A vacuum gripper on a robot arm needs a hood over its valves, hoses and wires. The datum is the top face of its aluminium plate stack, heights counting down from there; x runs along the carton.

- The stack and the cups under it take up 326 x 244 mm. Valves hang down to 59 mm. The cups' lips are at 102 mm and must stay free.
- A round adapter, 90 mm across, rises from the centre.
- Four M4 screws into the stack, at x ±36, y ±112.
- Two 10 mm air hoses enter at x -125 and -150, and two 4 mm leads at x ±100, all at y 0. The leads' plugs are 10 mm across.
- Cartons stand side by side and are 295 mm wide; the hood must not touch the next one.
- Its weight comes off the payload.
- It moves near people. 60 a year.

Every gram here is taken from the carton, and the hood carries nothing, so I make it a thin shell in sintered PA12 with 2 mm walls, about 0.35 kg. It is painted a bright red, easy to see as it moves.

The outline is 376 x 280 mm. Across the carton that leaves 7.5 mm on each side inside its 295 mm width. Lengthwise 23 mm remain between the cups and the inside of each end wall. The sides reach 60 mm below the stack's top, just past the valves, and end 42 mm above the cups' lips. The bottom is open, so the valves can be reached from below.

For people nearby, the upright corners have a 22 mm radius and the top edge 10 mm. The lower rim is only 2 mm thick, and left square it would meet a hand with two sharp edges. Both have a 0.9 mm radius, which leaves a flat of 0.2 mm between them.

The top lies flat on the stack, held by four M4 screws. It has a 91 mm hole for the adapter, two of 14 mm that let the hoses move, and two of 12 mm that pass the leads with their plugs.

CAD program (CadQuery, mm):

```python
"""Gripper cover."""

import cadquery as cq

CLEARANCE = {3: 3.4, 4: 4.5, 5: 5.5, 6: 6.6, 8: 9, 10: 11, 12: 13.5, 16: 17.5}
HOSE = dict(d=10)
ADAPTER = dict(d=90)
COVER = dict(long=376, wide=280, high=62, corner=22, edge=10, rim=0.9, wall=2, screws=(72, 224), hose_at=(-125, -150), lead_at=(100, -100))


def block(long, wide, corner, edge, z=0):
    return (
        cq.Workplane("XY", origin=(0, 0, z))
        .rect(long, wide)
        .extrude(COVER["high"])
        .edges("|Z")
        .fillet(corner)
        .faces("<Z")
        .edges()
        .fillet(edge)
    )


wall = COVER["wall"]
room = block(COVER["long"] - 2 * wall, COVER["wide"] - 2 * wall, COVER["corner"] - wall, COVER["edge"] - wall)
cover = (
    block(COVER["long"], COVER["wide"], COVER["corner"], COVER["edge"], -wall)
    .cut(room)
    .faces(">Z")
    .edges()
    .fillet(COVER["rim"])  # both edges of the open lower rim, where a hand can meet it
)
cover = (
    cover.copyWorkplane(cq.Workplane("XY"))
    .pushPoints([(0, 0)])
    .hole(ADAPTER["d"] + 1)
    .rarray(*COVER["screws"], 2, 2)
    .hole(CLEARANCE[4])
    .pushPoints([(x, 0) for x in COVER["hose_at"]])
    .hole(HOSE["d"] + 4)
    .pushPoints([(x, 0) for x in COVER["lead_at"]])
    .hole(HOSE["d"] + 2)
)

result = cover
```
